Air and drops of acetone or photoresist, sucked from a spin coater's chuck through a 3 mm bore, enter a liquid trap from the side and must be led down into its cup without disturbing the float. The part goes in through a G1/8 port and sits in an 8 mm H7 bore, 6 mm long, that ends at a shoulder; from there a 7.2 mm hole runs on level into the chamber. Measured from the shoulder, the cup's mouth lies open below from 23 to 47 mm, its rim 5 mm under the hole's axis, the chamber's far wall comes at 49 mm, and the 1 g float, 20 mm across, rises and falls 17 mm to one side at 35 mm; 200 are made a year.

A stream that shot across the chamber would swirl round the wall and could lift a float of only 1 g. So I carry it in a tube with a closed tip and let it out downward.

The tube is turned from 316, which acetone does not touch. Its head, 8.03 mm across and 5 mm long, is pressed into the 8 mm bore up to the shoulder, so it needs no thread or adhesive. The body is 7 mm across and slides freely through the 7.2 mm hole. It passes 1.5 mm above the cup's rim and 3.5 mm from the float.

The body is 42 mm long. Two outlets of 4.5 mm, at 28 and 34 mm, lie well inside the cup's mouth. Together they open 32 mm², more than the 20 mm² of the 5 mm bore. The bore in turn is wider than the 3 mm passage upstream, which has only 7 mm². A single outlet, at 16 mm², would not throttle that either, but the stream would enter the cup twice as fast.

CAD program (CadQuery, mm):

```python
"""Trap spout, drawn on end: the shoulder is at z = 0, the tip at -Z, and -Y is down in the trap."""

import math
import cadquery as cq

DRILL_POINT = 118
GALLERY_D = 5
SPOUT_D = 7
SPOUT_L = 42
SPOUT_PLAY = 0.2
SPOUT_HEAD_D, SPOUT_HEAD_L, SPOUT_GRIP = 8, 5, 0.03
SPOUT_END, SPOUT_HOLE, SPOUT_HOLES = 5, 4.5, (28, 34)  # shut at its tip and open downward, so that no swirl lifts the float


def drilled(d, depth):
    """What a drill takes away, down from z = 0, with its point."""
    point = d / 2 / math.tan(math.radians(DRILL_POINT / 2))
    return (
        cq.Workplane("XZ")
        .polyline([(0, 0), (d / 2, 0), (d / 2, -depth), (0, -depth - point)])
        .close()
        .revolve(360, (0, 0), (0, 1))
    )


bore = drilled(GALLERY_D, SPOUT_HEAD_L + SPOUT_L - SPOUT_END)

# pressed in through the inlet port as far as its shoulder, holes down
head = (
    cq.Workplane("XY")
    .circle((SPOUT_HEAD_D + SPOUT_GRIP) / 2)
    .extrude(SPOUT_HEAD_L)
    .edges("<Z")
    .chamfer(SPOUT_PLAY)
)
tube = (
    cq.Workplane("XY")
    .circle(SPOUT_D / 2)
    .extrude(-SPOUT_L)
    .edges("<Z")
    .chamfer(SPOUT_PLAY)
)
holes = (
    cq.Workplane("XZ")
    .pushPoints([(0, -z) for z in SPOUT_HOLES])
    .circle(SPOUT_HOLE / 2)
    .extrude(SPOUT_D)
)
spout = head.union(tube).cut(bore.translate((0, 0, SPOUT_HEAD_L))).cut(holes)

result = spout
```
